On the front of a machine's controller, one small plate carries the mains rocker switch and the emergency stop. It covers a 104 × 64 mm window in the front panel and is fixed at four points, 120 × 86 mm apart, about the window's centre. The rocker needs a 22 × 30 mm opening and snaps into sheet 1 to 2 mm thick; the stop is a 22 mm pilot device with a 40 mm head and a contact block 28 mm square behind. Both bodies must pass through the window, and a hand striking the stop must not touch the rocker. The plate is handled daily and must not lose its finish. Yearly need: 12.

The rocker's snaps set the thickness, and 1.5 mm lies in the middle of their range. Stainless 304 needs no paint, so nothing wears off around the switches. The piece is a flat laser-cut blank, 130 × 96 mm with 3 mm corners, which puts its edges 5 mm from the fixing holes' centres.

The rocker sits 28.5 mm left of centre and the stop 27 mm right. Between the rocker's bezel and the edge of the 40 mm head that leaves about 23 mm. Behind the plate, the contact block reaches 41 mm from the centre and the window 52 mm, so the assembled plate goes in and out from the front.

The stop's hole is 22.3 mm, a normal clearance for its 22 mm barrel. Four 3.4 mm holes take M3 screws.

CAD program (CadQuery, mm):

```python
"""Switch plate."""

import cadquery as cq

CLEAR = {3: 3.4, 4: 4.5, 5: 5.5, 6: 6.6, 8: 9, 10: 11}
PLATE_SIZE = (130, 96, 1.5)
PLATE_HOLES = (120, 86)
ROCKER_AT = (-28.5, 10)
ROCKER_HOLE = (22, 30)
STOP_AT = (27, 14)


def make_switch_plate():
    w, h, t = PLATE_SIZE
    return (
        cq.Workplane("XY")
        .rect(w, h)
        .extrude(t)
        .edges("|Z")
        .fillet(3)
        .pushPoints([ROCKER_AT])
        .rect(*ROCKER_HOLE)
        .cutThruAll()
        .pushPoints([STOP_AT])
        .circle(22.3 / 2)  # IEC 60947-5-1 pilot device
        .cutThruAll()
        .rarray(*PLATE_HOLES, 2, 2)
        .circle(CLEAR[3] / 2)
        .cutThruAll()
    )


result = make_switch_plate()
```
